Five earth wires, from 14 to 4 AWG, must be joined to each other and to the steel box of a transfer switch. The installer works from the open front with a screwdriver.

The bar lies upright against the inside of a side wall, on two small shelves that face the front. Take the wall's 5.1 mm rivet hole as datum. It is 4.5 mm in front of the shelves, which are centred 18 mm above and 36 mm below it. A 4.5 mm hole for an M4 bonding screw is 30 mm below it, at the same distance from the shelves. The rivet's tail spreads to 15 mm across on the bar's inner face.

The box ends 48 mm below the datum. Everything, screw heads included, must stay within 30 mm of the shelves, because the lid's hooks pass beyond that.

The bar must carry a 5 kA fault until the supply's breaker opens. The cabinet is dry, up to 40 °C. Yearly need: 20,000.

Brass conducts well, threads cleanly and needs no coating in a dry cabinet. The bar is sawn from 9.5 x 20 mm flat stock, 76 mm long, then drilled and tapped.

- **Seven equal ways at 10 mm pitch:** the rivet's tail spreads across part of the middle one, which therefore gets no screw. Six remain for five wires.
- **Wire holes of 6.5 mm:** they take 4 AWG and leave 3.5 mm of metal between neighbours.
- **M5 clamp screws from the front:** each thread is 4.75 mm long above the wire hole, about six turns.
- **Fixings below the wires:** the rivet hole and the tapped M4 hole lie 4.5 mm from the rear face and the wires 12 mm from it, so 1.7 mm of metal remains between rivet hole and wire hole.
- **Section for the fault:** the weakest place is the middle, where wire hole, thread and rivet hole line up. About 56 mm² is left there. This brass has about four times copper's resistivity, so in a short fault it heats like some 28 mm² of copper, still more than the 21 mm² in a 4 AWG wire.

CAD program (build123d, mm):

```python
"""Earth bar. y points up and z to the front; the origin is the middle of the rear face, 4.5 mm behind the rivet hole's axis."""

from build123d import *

BAR_W = 9.5
BAR_L = 76
BAR_H = 20
BAR_WAYS = [10 * i for i in range(-3, 4)]
BAR_WIRE_D, BAR_WIRE_Z, BAR_FIX_Z = 6.5, 12, 4.5  # for 14 to 4 AWG
PEEL_HOLE = 5.1
O = [(0, 0)]


def pad(spots, size, start, end, draft=0, r=0, on=Plane.XY, mode=Mode.ADD):
    """Sketches a circle (one size) or a rectangle (two sizes) at each spot, and extrudes it from start to end."""
    with BuildSketch(on.offset(start), mode=Mode.PRIVATE) as outline, Locations(*spots):
        if not isinstance(size, tuple):
            Circle(size / 2)
        elif r:
            RectangleRounded(*size, r)
        else:
            Rectangle(*size)
    extrude(outline.sketch, end - start, taper=draft, mode=mode)


def cut(*sizes, **options):
    pad(*sizes, mode=Mode.SUBTRACT, **options)


with BuildPart() as bar:
    pad(O, (BAR_W, BAR_L), 0, BAR_H)
    cut([(y, BAR_WIRE_Z) for y in BAR_WAYS], BAR_WIRE_D, -BAR_W, BAR_W, on=Plane.YZ)
    cut([(0, y) for y in BAR_WAYS], 5, BAR_WIRE_Z, BAR_H)
    cut([(0, BAR_FIX_Z)], PEEL_HOLE, -BAR_W, BAR_W, on=Plane.YZ)
    cut([(BAR_WAYS[0], BAR_FIX_Z)], 4, -BAR_W, BAR_W, on=Plane.YZ)

result = bar.part
```
